We need the main forefoot spring of a prosthetic foot, 1,200 a year, for sea water and pools. Measure from the pylon's centre line at floor level.

The ankle's 44 mm round base sits on top, with a 0.5 mm shim, 45 mm across, under it, on a plane that rises 11 degrees to the rear and passes 38.5 mm above the floor at the centre line. An M10 bolt goes through there, square to the plane. Its head sits in a stepped cup, 26 mm across for 3 mm and 20 mm for 9 mm in all, which must end flush underneath. A 4 mm dowel, 17 mm behind the bolt, projects 4 mm below the shim.

A second spring presses up from below, 43 to 55 mm ahead, on a 1 mm urethane liner glued under the main one, and is tied on by a band 122 to 136 mm ahead. Leave spring and liner 6.1 mm above the floor at 114 mm ahead, and 7.6 mm at 147 mm.

Proof load is 2,600 N upward, 121 mm ahead. Stay within 175 mm ahead, 55 mm behind and 75 mm wide.

The spring has to be light and bend far without breaking, so I lay it up from carbon/epoxy prepreg and cure it in a heated matched mould. The bakelite in the parts list would break under this load and must be replaced there.

The seat is flat and 11 mm thick, deep enough to sink the 9 mm cup and leave 2 mm of laminate above it. From there the plate thins toward the toe. At 72 mm ahead it is about 6 mm thick and 61 mm wide: 2,600 × 49 / (61 × 6² / 6) = 350 MPa, against 900 for the laminate.

The cup's bores have 0.2 mm of play for glue, and are cut square to the seat after curing. The dowel hole is blind, so the dowel cannot drop out. A shallow seat with 3 mm corners keeps the band in place and off sharp edges. The sides have 1 degree of draft.

The part in CadQuery (millimetres):

```python
"""Keel."""

import math
import cadquery as cq

HINGE_Z = 66.5
LEAD_IN = 0.5  # at the mouths of bores
BALL_Y = -121  # the widest place
BALL_HALF = 32.4
TOE_LENGTH = 46  # from the ball to the plates' tip
TOE_RADIUS = 27
HEEL_HALF = 26.6
HEEL_STRIKE = 47  # where the second spring's tail touches the floor
SIDE_TAPER = math.degrees(math.atan2(BALL_HALF - HEEL_HALF, HEEL_STRIKE - BALL_Y))
DRAFT = 1
PLATE_EDGE = 0.8
SEAT_SLOPE = 11
SEAT_Z = 38.5  # on the pylon's centre line
SEAT_FRONT = -23
KEEL_THICK = 11
KEEL_REAR = 48
KEEL_CORNER = 19
KEEL_TOP = [(-172, 13.1), (-147, 11.3), (-117, 11.1), (-100, 12.9), (-83, 16.3), (-66, 20.8), (-49, 25.9), (-32, 31.6)]
KEEL_TOE = [(-172, 10.3), (-147, 7.6), (-114, 6.1)]  # the underside's arc at the toe
KEEL_UNDER = [(-92, 8.2), (-72, 12.9)]
ARCH_FRONT = -55
WRAP_SEAT = [(-138, 30.6, 1.8, 11.4, 0.5), (-136, 30.2, 2.2, 10.6, 3), (-122, 32, 1.5, 10.6, 3), (-120, 32.8, 0.8, 11.4, 0.5)]  # (y, half width, under, top, corner)
BOLT_HOLE = 11
WASHER_D, WASHER_FLANGE, WASHER_HUB_D, WASHER_LENGTH = 26, 3, 20, 9
WASHER_PLAY = 0.2  # filled with epoxy
DOWEL_Y = 17
DOWEL_HOLE, DOWEL_BLIND = 4.1, 4.5  # in the keel, which shuts the dowel in
CARBIDE_POINT = 140


def sin(degrees):
    return math.sin(math.radians(degrees))


def cos(degrees):
    return math.cos(math.radians(degrees))


def tan(degrees):
    return math.tan(math.radians(degrees))


def seat_plane(depth=0):
    """The keel's seat, or a plane that far below it, with its origin on the bolt."""
    return cq.Plane(
        origin=(0, depth * sin(SEAT_SLOPE), SEAT_Z - depth * cos(SEAT_SLOPE)),
        xDir=(1, 0, 0),
        normal=(0, -sin(SEAT_SLOPE), cos(SEAT_SLOPE)),
    )


def on_seat(y, depth=0):
    """(y, z) on the keel's seat, or that far below it."""
    return y, SEAT_Z + y * tan(SEAT_SLOPE) - depth / cos(SEAT_SLOPE)


def at_dowel(plane):
    """A plane of the seat with its origin moved from the bolt to the dowel."""
    return cq.Plane(plane.toWorldCoords((0, DOWEL_Y)), plane.xDir, plane.zDir)


def bore(mouth, d, depth, lead=LEAD_IN, point=180):
    """The room of a hole behind the plane mouth, with its lead-in and the point of the drill."""
    wall = [(d / 2, -depth), (d / 2, -lead), (d / 2 + lead, 0)]
    room = (
        cq.Workplane("XZ")
        .polyline([(0, 0), (0, -depth - d / 2 * tan(90 - point / 2)), *wall])
        .close()
        .revolve(360, (0, 0), (0, 1))
    )
    return room.val().moved(cq.Location(mouth))


ALONG_SEAT = (cos(SEAT_SLOPE), sin(SEAT_SLOPE))


def plate_outline(rear, corner, grow=0):
    """The plates from above: a toe of three arcs, straight tapering sides and two round corners."""
    half, length, tip = BALL_HALF + grow, TOE_LENGTH + grow, TOE_RADIUS + grow
    flank = (half**2 - tip**2 + (length - tip) ** 2) / (2 * (half - tip))
    turn = math.degrees(math.atan2(length - tip, flank - half))
    nose = (tip * cos(turn), BALL_Y - length + tip - tip * sin(turn))
    widest = (half - flank * (1 - cos(SIDE_TAPER)), BALL_Y + flank * sin(SIDE_TAPER))
    side_y = rear - corner * (1 - sin(SIDE_TAPER))
    side = (widest[0] - (side_y - widest[1]) * tan(SIDE_TAPER), side_y)
    end = (side[0] - corner * cos(SIDE_TAPER), rear)
    return (
        cq.Workplane("XY")
        .moveTo(-nose[0], nose[1])
        .threePointArc((0, BALL_Y - length), nose)
        .radiusArc(widest, -flank)
        .lineTo(*side)
        .radiusArc(end, -corner)
        .lineTo(-end[0], end[1])
        .radiusArc((-side[0], side[1]), -corner)
        .lineTo(-widest[0], widest[1])
        .radiusArc((-nose[0], nose[1]), -flank)
        .close()
        .val()
    )


def plate_prism(rear, corner, rear_lean):
    """The outline drawn up through the plate with the mould's draft; rear is (y, z) of the end's lower edge."""
    levels = (-1, HINGE_Z)
    return cq.Solid.makeLoft(
        [
            plate_outline(rear[0] - (z - rear[1]) * tan(rear_lean), corner, -z * tan(DRAFT)).moved(cq.Location((0, 0, z)))
            for z in levels
        ],
        True,
    )


def keel_profile():
    """The keel from the side."""
    toe = cq.Edge.makeThreePointArc(*[cq.Vector(*p) for p in KEEL_TOE])
    return (
        cq.Workplane("YZ")
        .moveTo(*KEEL_TOP[0])
        .lineTo(*KEEL_TOE[0])
        .threePointArc(*KEEL_TOE[1:])
        .spline(
            [*KEEL_UNDER, on_seat(ARCH_FRONT, KEEL_THICK)],
            tangents=[toe.tangentAt(1), ALONG_SEAT],
            includeCurrent=True,
        )
        .lineTo(*on_seat(KEEL_REAR + 2, KEEL_THICK))
        .lineTo(*on_seat(KEEL_REAR + 2))
        .lineTo(*on_seat(SEAT_FRONT))
        .spline([*KEEL_TOP, on_seat(SEAT_FRONT)], tangents=[(cos(6), -sin(6)), ALONG_SEAT])
        .wire()
    )


def upper_rim(part):
    """The edges between a plate's top and its sides."""
    tops = [f for f in part.faces().vals() if f.normalAt().z > 0.7]
    return [e for f in tops for e in f.Edges() if sum(any(e.isSame(o) for o in t.Edges()) for t in tops) == 1]


def wrap_body(rows):
    """A solid through sections round both plates, given like those of the wrap's seat."""
    sections = [
        cq.Sketch()
        .rect(2 * half, top - under)
        .vertices()
        .fillet(corner)
        .reset()
        .moved(cq.Location((0, (under + top) / 2, -y)))
        for y, half, under, top, corner in rows
    ]
    return cq.Workplane("XZ").placeSketch(*sections).loft(ruled=True)


def wrap_groove():
    """What the wrap's seat takes from the plates and the liner."""
    front, rear = WRAP_SEAT[0][0], WRAP_SEAT[-1][0]
    return (
        cq.Workplane("XY", origin=(0, (front + rear) / 2, 0))
        .box(4 * BALL_HALF, rear - front, SEAT_Z)
        .cut(wrap_body(WRAP_SEAT))
    )


def keel_blank():
    """The keel as it leaves the mould."""
    keel = (
        keel_profile()
        .extrude(BALL_HALF + 2, both=True)
        .intersect(plate_prism(on_seat(KEEL_REAR, KEEL_THICK), KEEL_CORNER, SEAT_SLOPE))
    )
    return keel.newObject(upper_rim(keel)).fillet(PLATE_EDGE).cut(wrap_groove())


under = seat_plane(KEEL_THICK)
washer_mouth = cq.Plane(under.origin, under.xDir, under.zDir * -1)

keel = (
    keel_blank()
    .copyWorkplane(cq.Workplane(washer_mouth))
    .cboreHole(BOLT_HOLE, WASHER_HUB_D + WASHER_PLAY, WASHER_LENGTH)
    .cut(bore(washer_mouth, WASHER_D + WASHER_PLAY, WASHER_FLANGE))
    .cut(bore(at_dowel(seat_plane()), DOWEL_HOLE, DOWEL_BLIND, point=CARBIDE_POINT))
)

result = keel
```
